- Holds a gripper's body on the adapter disc of a robot wrist. The body must come off without touching the arm's screws.
- Datum: centre of the body's rear face; z forward, x across, y through the thickness.
- Body: 66 mm wide, 50 thick. It widens from z = 43.5, and a cable plug on its side reaches back to z = 42.5.
- The body has M4 threads in its sides at y ±10, z 7.5 and 26.5. Two 3 mm dowels stand 5 mm out of its rear at x ±29.25, y 2.
- Adapter behind: spigot 31.47 mm, 4 high; M5 threads at x ±21.8, y ±6.3.
- A 6 mm dowel at (0, 25) is held in this piece and runs back into the arm.
- Four M6 cap heads, 10 mm wide and 6 high, stand on the adapter on a 50 mm circle at 45° and are tightened from the front.
- Load: 150 N sideways at z = 247, about 37 N m. 400 a year.

The body's rear face covers the arm's screws, so the body has to be held from its sides. The bracket is a disc with two cheeks, turned to 81 mm from 6061-T6 bar and then milled out between the cheeks. It is anodised.

The disc is 12 mm thick. M5 heads are sunk 8 mm into it, and 11 mm holes let the M6 heads through, so bracket and adapter go on the arm as one piece.

The cheeks are 66.1 mm apart, 0.05 mm clear on each side, with a chamfered mouth to guide the body in. They end at z = 39, short of the plug and the wider part of the body. Across the body's width 37 N m is a couple of 560 N, carried by four M4 screws on each side. Their heads sit in counterbores, with almost 3 mm of metal under them.

The body's dowel holes lie 2 mm off the middle plane, so the body seats one way round only.

CAD program (CadQuery, mm):

```python
"""Wrist bracket."""

import math
import cadquery as cq

LEAD_IN = 0.3
PLAY = 0.05  # at each face of a part that slides into place


def four(x, y):
    return [(x, y), (-x, y), (-x, -y), (x, -y)]


def pair(*points):
    return [(s * x, y) for x, y in points for s in (1, -1)]


def polar(r, angle):
    return r * math.cos(math.radians(angle)), r * math.sin(math.radians(angle))


BODY_X = 33
ROOM_X = 25.5
CHEEK_SCREWS = pair((10, 7.5), (10, 26.5))  # y, z
BODY_DOWELS = pair(((BODY_X + ROOM_X) / 2, 2))  # off the middle plane, so that the body seats in the bracket one way only
FLANGE_PCD = 50
FLANGE_SPIGOT = 31.5
FLANGE_SCREWS = [polar(FLANGE_PCD / 2, 45 + 90 * k) for k in range(4)]
BRACKET_D, BRACKET_DISC, CHEEK_END, CHEEK_Y, CHEEK_SEAT, BRACKET_EDGE = 81, 12, 39, 21.5, 36, 1.2  # CHEEK_Y is half the width of the cheeks
CHEEK_X, BRACKET_LEAD_IN = BODY_X + PLAY, 0.8
BRACKET_SCREWS = four(21.8, 6.3)
HEAD_ROOM = 11  # the flange screws pass through it, so bracket and adapter go on and off the arm as one
BODY_DOWEL_SLIP = 3.02


def side_at(x):
    """The side face at x; its points are (y, z)."""
    s = math.copysign(1, x)
    return cq.Workplane(cq.Plane(origin=(x, 0, 0), xDir=(0, s, 0), normal=(s, 0, 0)))


r, bore, c = BRACKET_D / 2, FLANGE_SPIGOT / 2, BRACKET_EDGE
body = (
    cq.Workplane("XZ")
    .polyline([
        (bore, CHEEK_END),
        (bore, BRACKET_LEAD_IN - BRACKET_DISC),
        (bore + BRACKET_LEAD_IN, -BRACKET_DISC),
        (r - c, -BRACKET_DISC),
        (r, c - BRACKET_DISC),
        (r, CHEEK_END - c),
        (r - c, CHEEK_END),
    ])
    .close()
    .revolve(360, (0, 0, 0), (0, 1, 0))
)

# room between and beside the cheeks
room = (
    cq.Workplane("XY")
    .rect(2 * CHEEK_X, 2 * BRACKET_D)
    .extrude(CHEEK_END)
    .pushPoints([(0, CHEEK_Y + BRACKET_D / 2), (0, -CHEEK_Y - BRACKET_D / 2)])
    .rect(2 * BRACKET_D, BRACKET_D)
    .extrude(CHEEK_END)
)
body = body.cut(room).edges("|Y").edges(">Z").chamfer(BRACKET_LEAD_IN)

# screw and dowel holes from the seat of the body
body = (
    body.copyWorkplane(cq.Workplane("XY"))
    .pushPoints(BRACKET_SCREWS)
    .cboreHole(5.5, 9.5, 8)
    .pushPoints(FLANGE_SCREWS)
    .hole(HEAD_ROOM)
    .pushPoints(BODY_DOWELS)
    .cskHole(BODY_DOWEL_SLIP, BODY_DOWEL_SLIP + 2 * LEAD_IN, 90)
)

# reamed hole for the flange pin, with its pilot
pin, core, reamed, drill = 5.98 / 2, 5.78 / 2, 7.6, 8.4
pin_hole = (
    cq.Workplane("XZ", origin=(0, FLANGE_PCD / 2, -BRACKET_DISC))
    .polyline([
        (0, 0),
        (pin + LEAD_IN, 0),
        (pin, LEAD_IN),
        (pin, reamed),
        (core, reamed),
        (core, drill),
        (0, drill + core / math.tan(math.radians(118 / 2))),
    ])
    .close()
    .revolve(360, (0, 0, 0), (0, 1, 0))
)
body = body.cut(pin_hole)

# cheek screws
for s in (1, -1):
    body = (
        body.copyWorkplane(side_at(s * r))
        .pushPoints(CHEEK_SCREWS)
        .cboreHole(4.5, 8.5, r - CHEEK_SEAT, depth=r)
    )

result = body
```
